This piece carries 96 pipette tips inside an open box and is swapped by hand. Sizes are in mm from the box's centre and the bench.

Tips hang in 5.8 holes, 8 by 12 at 9 pitch, on a 45° shoulder 6.5 across; top face at z 51. Ledges at z 36.2 are flat for x ±43 along the sides and y ±24 at the ends, inside walls at x ±59.0, y ±40.0, with a key 2 wide, 2.4 high at x 0. Each end wall has a bar 14 wide, inner face x 58.3, underside z 44, below a finger notch 24 wide at z 49. A baffle stands from x 57.3 outward, up to z 39.5. Above the notches the lid reaches z 50.5. At the front, at x ±36, two spurs on the lid drop inside the wall to z 49.3 and reach in to y -39.2.

Pressing brings 14 N to each of twelve tips, with sag under 0.5; a stuck tip pulls up 8 N. Steam 121 °C. 1,000,000 yearly.

Stiffness under a pressed row comes first. A 1.2 mm plate alone would fold, so sleeves and 1 mm ribs reach 12.1 mm below it. Each column then has about 350 mm⁴ over a 78 mm span: 14 × 78³ / (48 × 1400 × 350) = 0.28 mm of sag.

Injection moulding in polypropylene forms the grid in one shot, stands the steam and gives a usable spring. The holes widen downward for their core pins, and a 0.5 mm countersink at 45° seats the shoulder.

A 1 mm skirt stands on the ledges, notched 2.4 mm for the keys. In a bay at each end a tongue, 0.75 mm thick, turns up from the hem. Its barb reaches x 59.1, so it bites 0.8 mm under the bar; a 45° ramp clicks it in and a square top holds it. The lip lies in the notch at z 50.3, under the lid. The barbs bear at x ±58.7, about y 0, so a tip stuck in a corner, at x 49.5, y 31.5, tilts the deck onto the far end of the opposite skirt, at x -40.5, y -39.3. The ledge there pushes up 8 × 31.5 / 39.3 = 6.4 N, and the tongues hold 14.4 N together, the nearer one 14.4 / 2 + (8 × 49.5 - 6.4 × 40.5) / 117.4 = 8.4 N. That gives 8.4 × 5.3 / 2.16 = 21 MPa on average across the bend, below polypropylene's yield of about 30 MPa. The tilt loads one edge of the bend harder, so pull a corner tip on the first mouldings.

The model, in CadQuery:

```python
"""Deck."""

import cadquery as cq
from math import cos, radians, sin, tan

COLUMNS, ROWS, PITCH = 12, 8, 9
DRAFT, PLAY, LEAD_IN, LAND = 0.75, 0.2, 0.5, 0.5
BASE_L = 121
BASE_W = 83
BLEND = 0.5
LEDGE_Z = 36.2
BAR_X = 58.3
KEY_W = 2
DECK_L, DECK_W, DECK_R, DECK_Z = 117.4, 79.6, 5.5, 51
PLATE_T, SKIRT_T, STEP, STEP_Z, HEM_Z = 1.2, 1, 0.9, 43.6, 38.8
APRON_L, LEG_Y, LEG_W = 81, 18.7, 8
HOLE_D = 5.8  # tip hole 200
SLEEVE_D, SLEEVE_Z = 7.7, 37.7
WEB_T = 1  # ribs from sleeve to sleeve
BAY_X, BAY_W = 53.6, 26  # deep enough for the pinched tongue
TONGUE_W, TONGUE_LEAN, LIP_X, LIP_Z = 23, 10, 60.4, 50.3
TONGUE_T, TONGUE_R = 0.75, 1.2  # the bend at the tongue's foot is its spring
TONGUE_X = BAY_X + (DECK_Z - HEM_Z) * tan(radians(DRAFT)) + TONGUE_R
BARB_Z, BARB_FOOT_Z, BARB_BITE = 42.9, 40.1, 0.8  # square on top, ramped below
MARK_AT, MARK_R, MARK_H = (-54.5, 34.5), 1.5, 0.3


def slope(angle):
    return tan(radians(angle))


def block(length, width, radius, z0, z1, draft, inset=0, edge=0):
    """A round-cornered block that has its size at z0 and narrows toward z1, where its edge may be rounded."""
    outline = cq.Sketch().rect(length - 2 * inset, width - 2 * inset).vertices().fillet(radius - inset)
    part = (
        cq.Workplane(cq.Plane((0, 0, z0), (1, 0, 0), (0, 0, z1 - z0)))
        .placeSketch(outline)
        .extrude(abs(z1 - z0), taper=draft)
    )
    if edge:
        part = part.faces(">Z" if z1 > z0 else "<Z").edges().fillet(edge)
    return part


def deck_form(inset=0):
    """The deck's stepped outer form with a bay at each end, or with an inset the room under it."""
    part = block(DECK_L, DECK_W, DECK_R, LEDGE_Z, STEP_Z - inset, DRAFT, inset).union(
        block(DECK_L, DECK_W, DECK_R, STEP_Z - inset, DECK_Z - (PLATE_T if inset else 0), DRAFT, STEP + inset,
              0 if inset else BLEND))
    bay = block(BAY_W, BAY_W, BLEND, DECK_Z, LEDGE_Z, DRAFT, -inset)
    for x in (-BAY_X - BAY_W / 2, BAY_X + BAY_W / 2):
        part = part.cut(bay.translate((x, 0, 0)))
    return part


def tongue_x(z):
    """The middle of the right tongue's thickness at that height."""
    return TONGUE_X + (TONGUE_R + TONGUE_T / 2) / cos(radians(TONGUE_LEAN)) + (z - HEM_Z) * slope(TONGUE_LEAN)


def bend(radius, angle):
    """A point on the bend at the right tongue's foot."""
    return TONGUE_X + radius * cos(radians(angle)), HEM_Z + radius * sin(radians(angle))


under_z = DECK_Z - PLATE_T
underside = cq.Plane((0, 0, under_z), (1, 0, 0), (0, 0, -1))
skirt_x, skirt_y = (size / 2 - STEP - SKIRT_T / 2 for size in (DECK_L, DECK_W))
deck = deck_form().cut(deck_form(SKIRT_T))

# The hem is cut back between the aprons and legs
hem = (
    cq.Sketch()
    .rect(BASE_L, BASE_W)
    .rect(APRON_L, BASE_W, mode="s")
    .push([(0, -LEG_Y), (0, LEG_Y)])
    .rect(BASE_L, LEG_W, mode="s")
    .reset()
    .rect(KEY_W + 2 * PLAY, BASE_W)
)
deck = deck.cut(cq.Workplane(origin=(0, 0, LEDGE_Z)).placeSketch(hem).extrude(HEM_Z - LEDGE_Z))

# In each bay a spring tongue turns up from the hem; pinched by its lip, it draws its barb in
bend_end = 360 - TONGUE_LEAN
bend_middle = (180 + bend_end) / 2
half_t = TONGUE_T / 2 / cos(radians(TONGUE_LEAN))
barb_x = BAR_X + BARB_BITE
tongue = (
    cq.Workplane("XZ")
    .moveTo(*bend(TONGUE_R, 180))
    .threePointArc(bend(TONGUE_R, bend_middle), bend(TONGUE_R, bend_end))
    .lineTo(tongue_x(LIP_Z) - half_t, LIP_Z)
    .lineTo(tongue_x(LIP_Z) + half_t, LIP_Z)
    .lineTo(*bend(TONGUE_R + TONGUE_T, bend_end))
    .threePointArc(bend(TONGUE_R + TONGUE_T, bend_middle), bend(TONGUE_R + TONGUE_T, 180))
    .close()
    .extrude(TONGUE_W / 2, both=True)
)
barb = (
    cq.Workplane("XZ")
    .polyline([(tongue_x(BARB_Z), BARB_Z), (tongue_x(BARB_FOOT_Z), BARB_FOOT_Z), (barb_x, BARB_Z - LAND), (barb_x, BARB_Z)])
    .close()
    .extrude(TONGUE_W / 2, both=True)
)
lip = (
    cq.Workplane("XZ")
    .moveTo(tongue_x(LIP_Z), LIP_Z - PLATE_T)
    .rect(LIP_X - tongue_x(LIP_Z), PLATE_T, centered=False)
    .extrude(TONGUE_W / 2, both=True)
)
tongue = tongue.union(barb).union(lip)
deck = deck.union(tongue).union(tongue.mirror("YZ"))

# Ribs: deep between the sleeves, shallow out to the skirt, and clear of the bays
columns = [((i - (COLUMNS - 1) / 2) * PITCH, 0) for i in range(COLUMNS)]
rows = [(0, (i - (ROWS - 1) / 2) * PITCH) for i in range(ROWS)]
outer_rows = [(x, y) for x, y in rows if abs(y) > LEG_Y]
for places, size, z in ((columns, (WEB_T, (ROWS - 1) * PITCH), SLEEVE_Z), (columns, (WEB_T, 2 * skirt_y), STEP_Z),
                        (rows, ((COLUMNS - 1) * PITCH, WEB_T), SLEEVE_Z), (outer_rows, (2 * skirt_x, WEB_T), STEP_Z)):
    deck = deck.union(cq.Workplane(underside).pushPoints(places).rect(*size).extrude(under_z - z, taper=DRAFT))

# A sleeve and a hole for each tip; the countersink leads it in and centres its shoulder
deck = deck.union(
    cq.Workplane(underside)
    .rarray(PITCH, PITCH, COLUMNS, ROWS)
    .circle(SLEEVE_D / 2)
    .extrude(under_z - SLEEVE_Z, taper=DRAFT)
)
depth = DECK_Z - SLEEVE_Z
hole = cq.Solid.makeCone(HOLE_D / 2 + depth * slope(DRAFT), HOLE_D / 2, depth)
countersink = cq.Solid.makeCone(HOLE_D / 2 - LEAD_IN, HOLE_D / 2 + LEAD_IN, 2 * LEAD_IN)
for cone, z in ((hole, SLEEVE_Z), (countersink, DECK_Z - 2 * LEAD_IN)):
    deck = deck.cut(
        cq.Workplane(origin=(0, 0, z))
        .rarray(PITCH, PITCH, COLUMNS, ROWS)
        .eachpoint(lambda loc: cone.moved(loc), True)
    )

# A sunk arrow marks A1
deck = deck.cut(cq.Workplane(origin=(*MARK_AT, DECK_Z)).polygon(3, 2 * MARK_R).extrude(-MARK_H))

result = deck
```
